A 16 mm racking screw moves a breaker in and out. Its head takes the thrust one way; this part takes it the other way and turns with the screw. From the head's underside, the flat bearing seat on the far side of the wall lies at 6.5 mm and is 28 mm across. A 6 mm dowel crosses the screw at 12.7 mm and has to drive the part. Steel ribs leave 30 mm of width around the screw. The thrust reaches 2.5 kN when somebody cranks against a locked breaker. The screw turns by hand, 25 turns at a time, and is greased. One per breaker, 300 a year.

A plain ring does this: C45, turned to 24 mm outside, bored 16.03 mm to slide on the screw, 12 mm long. It clears the ribs by 3 mm a side. Centred on the dowel, its face sits at 6.7 mm, so the screw has 0.2 mm of end play and doesn't bind.

The dowel's hole is reamed to 5.98 mm across the ring, for a press fit. The pin carries 2.5 kN in double shear at 2,500 / 56.5 = 44 MPa. In the ring it bears on two walls of 4 mm, at 52 MPa. The 12 mm length leaves 3 mm of metal either side of the hole. The thrust squeezes the strip on the wall's side between pin and seat, so the pin can't shear it out; the strip on the other side carries none of the thrust. A shorter ring, still centred on the dowel, would add half of what it loses to the end play.

The model, in FreeCAD:

```python
"""Thrust collar. The origin is its middle, on the dowel's axis, 12.7 mm from the underside of the screw's head."""

import FreeCAD as App
import Part
from FreeCAD import Vector

COLLAR_D = 24
COLLAR_BORE = 16.03


def barrel(d, start, end):
    """A round step on the piece's own z axis."""
    return Part.makeCylinder(d / 2, end - start, Vector(0, 0, start))


collar = barrel(COLLAR_D, -6, 6)
collar = collar.cut(barrel(COLLAR_BORE, -7, 7))

# The cross hole runs 1 mm past the rim on both sides
cross_hole = Part.makeCylinder(
    5.98 / 2, COLLAR_D + 2, Vector(-COLLAR_D / 2 - 1, 0, 0), Vector(1, 0, 0)
)
collar = collar.cut(cross_hole)

result = collar.removeSplitter()
Part.show(result)
```
